I need the front wall of a robot's instrument housing. It keeps out light rain and carries a small depth camera. Datum: the outer face is x = 0, the housing floor is z = 0, y = 0 is the middle.

The side skins' outer faces stand at y = ±160 on the floor, ±190 from z = 30 to 150, and lean inward above that. Their front edges end 2.3 mm behind your face. The lid's underside starts at z = 150 and slopes up and back at 31.3°. It is held by three M4 screws from above, 14 mm up the slope, at y = 0 and ±166.

The floor has M4 threads 15 mm back at y = ±85. The side skins' feet start at y = ±130, and a router stands 30 mm back. The camera is 90 × 25 mm, centred at z = 83, and its holder takes six 2.9 mm screws at y = 0 and ±47, 24 mm above and below centre. Twenty a year.

The wall carries little, so 2 mm sheet is enough, and 5052 folds cleanly at a 2 mm inside radius. It is one laser-cut blank with two bends. The face is 150 mm high, 380 mm wide from z = 30 up and tapering below that to 320 mm at the floor. It follows the side skins' outline and covers their front edges. If it ended where the bottom bend begins, 4 mm above the floor, it would leave a gap about 50 mm long on each side of the flange where rain gets in. So the blank runs down to 0.5 mm above the floor there. A relief slit 2 mm wide at each end of the flange reaches 6 mm above the floor, which is 2 mm past the bend. Sealant closes the slits, the seam and the 2 mm high notches beside the top flange.

At the bottom a 26 mm flange turns inward, with two holes for the floor screws. It is 220 mm wide, which keeps it clear of the skins' feet, and stops 4 mm before the router. At the top another 26 mm flange leans back at the lid's angle. It narrows from 366 to 350 mm because the side skins lean in there. Three 5.4 mm holes in it take press nuts, so the lid screws on from outside.

The camera looks through an 88 × 22 mm slot, slightly smaller than its body, with six 3.4 mm screw holes round it.

CAD program (build123d, mm):

```python
"""Nose. Drawn in the robot's coordinates: the outer face is x = -330 and looks to -x, and the housing floor is z = 344."""

import math
from functools import cache
from build123d import *

BAND_TOP = 320
DECK_T = 3
DECK_TOP = BAND_TOP + DECK_T
RAIL_H = 15
FLOOR_Z = DECK_TOP + RAIL_H
FLOOR_T = 6
FLOOR_W = 320
FLOOR_TOP = FLOOR_Z + FLOOR_T
SKIN_T = 2
WALL_Y = 190
WALL_LOW = 374
WALL_TOP = 494
ROOF_Z = 556
NOSE_X = -330
BROW_X = -228
FLANGE_Y, FOOT_GAP = 110, 0.5  # half the bottom flange's width; the face's height over the floor beside it
SLIT_W, SLIT_H = 2, 6  # bend reliefs at the bottom flange's ends; height from the floor
SLOPE = math.degrees(math.atan2(ROOF_Z - WALL_TOP, BROW_X - NOSE_X))
NOSE_FOOT_SCREWS = [(NOSE_X + 15, y) for y in (-85, 85)]
BROW_SCREWS = [(14, y) for y in (-166, 0, 166)]
EYE_SLOT, EYE_Z, EYE_SCREWS = (88, 22), 427, [(y, z) for y in (-47, 0, 47) for z in (-24, 24)]
CLEAR = {2: 2.4, 3: 3.4, 4: 4.5, 5: 5.5, 6: 6.6, 8: 9}
CLINCH = {4: (5.4, 7.9), 5: (6.4, 8.7)}
DOWN = (Align.CENTER, Align.CENTER, Align.MAX)
CUT = Mode.SUBTRACT
X, Y, Z = Vector(1, 0, 0), Vector(0, 1, 0), Vector(0, 0, 1)


def sin(degrees):
    return math.sin(math.radians(degrees))


def cos(degrees):
    return math.cos(math.radians(degrees))


def tan(degrees):
    return math.tan(math.radians(degrees))


def seat(point, way=Z, x=None):
    """A place whose z points out of a face."""
    return Plane(origin=point, z_dir=way, x_dir=x).location


def drilled(d, depth):
    Cylinder(d / 2, depth, align=DOWN, mode=CUT)


def folded(corners, spans, t, r, plane):
    """Sheet folded along lines square to plane. corners: its section, with the metal on the left of the way they run.
    spans: for each facet (low, high) along the folds, or two such pairs for a facet that tapers. r: inside radius."""
    points = [Vector(*c) for c in corners]
    ways = [(b - a).normalized() for a, b in zip(points, points[1:])]
    turns = [0, *(math.degrees(math.atan2(a.cross(b).Z, a.dot(b))) for a, b in zip(ways, ways[1:])), 0]
    radii = [r + t * (turn > 0) for turn in turns]
    backs = [radius * tan(abs(turn) / 2) for radius, turn in zip(radii, turns)]
    parts, last = [], None
    for k, (way, span) in enumerate(zip(ways, spans)):
        first, second = span if isinstance(span[0], tuple) else (span, span)
        length, left = (points[k + 1] - points[k]).length, Z.cross(way)
        ends = [[points[k] + way * s + Z * (a + (b - a) * s / length) for a, b in zip(first, second)] for s in (backs[k], length - backs[k + 1])]
        parts.append(Solid.extrude(Face(Wire.make_polygon([*ends[0], *ends[1][::-1]])), left * t))
        if abs(turns[k]) > 0.01:
            low, high = (Vector(ends[0][0].X, ends[0][0].Y, pick(ends[0][i].Z, last[i].Z)) for i, pick in ((0, max), (1, min)))
            edge = Face(Wire.make_polygon([low, high, high + left * t, low + left * t]))
            parts.append(Solid.revolve(edge, abs(turns[k]), Axis(low + left * math.copysign(radii[k], turns[k]), -Z if turns[k] > 0 else Z)))
        last = ends[1]
    return plane * parts[0].fuse(*parts[1:], tol=1e-4).clean()


ACROSS_Y = Plane.XZ  # sections in x and z; its normal is -y
SLOPE_AT = seat((NOSE_X, 0, WALL_TOP), (-sin(SLOPE), 0, cos(SLOPE)), (cos(SLOPE), 0, sin(SLOPE)))  # the lid's underside on the nose: x runs up it
NOSE_AT = seat((NOSE_X, 0, EYE_Z), -X, -Y)


@cache
def make_nose():
    foot, wall, reach = (-FLOOR_W / 2, FLOOR_W / 2), (-WALL_Y, WALL_Y), 26
    corners = [(NOSE_X + reach * cos(SLOPE), WALL_TOP + reach * sin(SLOPE)), (NOSE_X, WALL_TOP), (NOSE_X, WALL_LOW), (NOSE_X, FLOOR_TOP), (NOSE_X + reach, FLOOR_TOP)]
    with BuildPart() as nose:
        add(folded(corners, [((-175, 175), (-183, 183)), wall, (wall, foot), (-FLANGE_Y, FLANGE_Y)], SKIN_T, SKIN_T, ACROSS_Y))
        with BuildSketch(Plane.YZ.offset(NOSE_X)):  # beside the bottom flange the face runs on down, and keeps the rain out
            Polygon((foot[0], FLOOR_TOP), (foot[1], FLOOR_TOP), (wall[1], WALL_LOW), (wall[0], WALL_LOW), align=None)
            with Locations((0, FLOOR_TOP)):
                Rectangle(2 * WALL_Y, 2 * FOOT_GAP, mode=CUT)
                Rectangle(2 * (FLANGE_Y + SLIT_W), 2 * SLIT_H, mode=CUT)
        extrude(amount=SKIN_T)
        with Locations([(NOSE_X, s * (FLANGE_Y + SLIT_W / 2), FLOOR_TOP + SLIT_H) for s in (-1, 1)]):
            Box(3 * SKIN_T, SLIT_W, SLIT_H, align=DOWN, mode=CUT)  # bend reliefs
        with BuildSketch(Plane(NOSE_AT)):
            SlotOverall(*EYE_SLOT)
            with Locations(EYE_SCREWS):
                Circle(CLEAR[3] / 2)
        extrude(amount=-SKIN_T, mode=CUT)
        with Locations([(x, y, FLOOR_TOP + SKIN_T) for x, y in NOSE_FOOT_SCREWS]):
            drilled(CLEAR[4], SKIN_T)
        with Locations([SLOPE_AT * Pos(*p) for p in BROW_SCREWS]):
            drilled(CLINCH[4][0], SKIN_T)
    return nose.part


result = make_nose()
```
